Two cables leave a motor side by side through a small cast hood, and one piece has to seal both. Heights are from the hood's seat; x is from its middle.

1. Cables: 6.4 mm at x = +6.3 and 5.6 mm at x = -6.3, both 4.5 mm up.
2. The hood's front wall is 1.5 mm thick. It has an arch over each cable, of radius 3.8 and 3.4 mm, with legs that flare 0.3 mm a side down to the seat.
3. Behind the wall the hood's room is 22.4 mm wide at the seat, narrows by 2.5° a side, and is 10.5 mm high. A flat gasket forms its floor.
4. Each cable carries a crimped metal flange, of radius 4.3 and 3.9 mm. When the cable is pulled, the flange bears on this piece.
5. Ink mist and some oil outside.
6. The piece is threaded on before the inner plugs are fitted.
7. 20,000 a year.

The cables and arches are sealed by squeeze, so I mould the piece in NBR, which stands oil, and make it slightly too big wherever it seals.

A plate 1.6 mm thick lies behind the hood's wall. It is 10.9 mm high in a 10.5 mm room, so the hood presses it onto the gasket by 0.4 mm as it is screwed down. At 21.6 mm wide it drops in easily at the seat, and 2 mm corner radii suit the narrowing room.

Two collars stand 1.4 mm forward into the 1.5 mm wall and don't stick out. They follow the arches and their flared legs, 0.15 mm larger all round. The flare lets the hood slide down over them.

The holes are 6.0 and 5.2 mm, 0.4 mm under each sheath. They can stay closed rings, since the piece goes on before the plugs. When a cable is pulled, its flange squeezes the plate against the wall and tightens the seal.

The model, in OpenSCAD:

```openscad
// Lead grommet. Stands on the gasket, with y up from the hood's seat. Its collars, on +z, seal in the hood's arches; its plate lies between the cables' flanges and the hood's wall

$fn = 96;
eps = 0.01;

BLOCK_WALL = 1.5;
BLOCK_ROOM_W = 22.4;
BLOCK_ROOM_H = 10.5;
LEAD_X = 6.3;
LEAD_H = 4.5;
POWER_D = 6.4;
SIGNAL_D = 5.6;
LEADS = [[LEAD_X, POWER_D], [-LEAD_X, SIGNAL_D]];
GROMMET_T = 1.6;
GROMMET_COLLAR = 0.6;
ROOF_SQUEEZE = 0.4;
COLLAR_SQUEEZE = 0.15;
SHEATH_SQUEEZE = 0.2;

// An arch over each lead, flared toward the hood's seat.
module lead_notches(more = 0) {
    for (lead = LEADS) {
        r = lead[1] / 2 + GROMMET_COLLAR + more;
        translate([lead[0], LEAD_H]) {
            circle(r);
            polygon([[-r - 0.3, -LEAD_H], [r + 0.3, -LEAD_H], [r, 0], [-r, 0]]);
        }
    }
}

// A rectangle on the seat, with its two upper corners rounded.
module plate(w, h, r) {
    hull() {
        translate([-w / 2, 0]) square([w, h - r]);
        for (side = [-1, 1])
            translate([side * (w / 2 - r), h - r]) circle(r);
    }
}

difference() {
    union() {
        translate([0, 0, -GROMMET_T])
            linear_extrude(GROMMET_T)
                plate(BLOCK_ROOM_W - 0.8, BLOCK_ROOM_H + ROOF_SQUEEZE, 2);
        translate([0, 0, -eps])
            linear_extrude(BLOCK_WALL - 0.1 + eps)
                lead_notches(COLLAR_SQUEEZE);
    }
    for (lead = LEADS)
        translate([lead[0], LEAD_H, -GROMMET_T - 1])
            cylinder(r = lead[1] / 2 - SHEATH_SQUEEZE, h = GROMMET_T + BLOCK_WALL + 2);
}
```
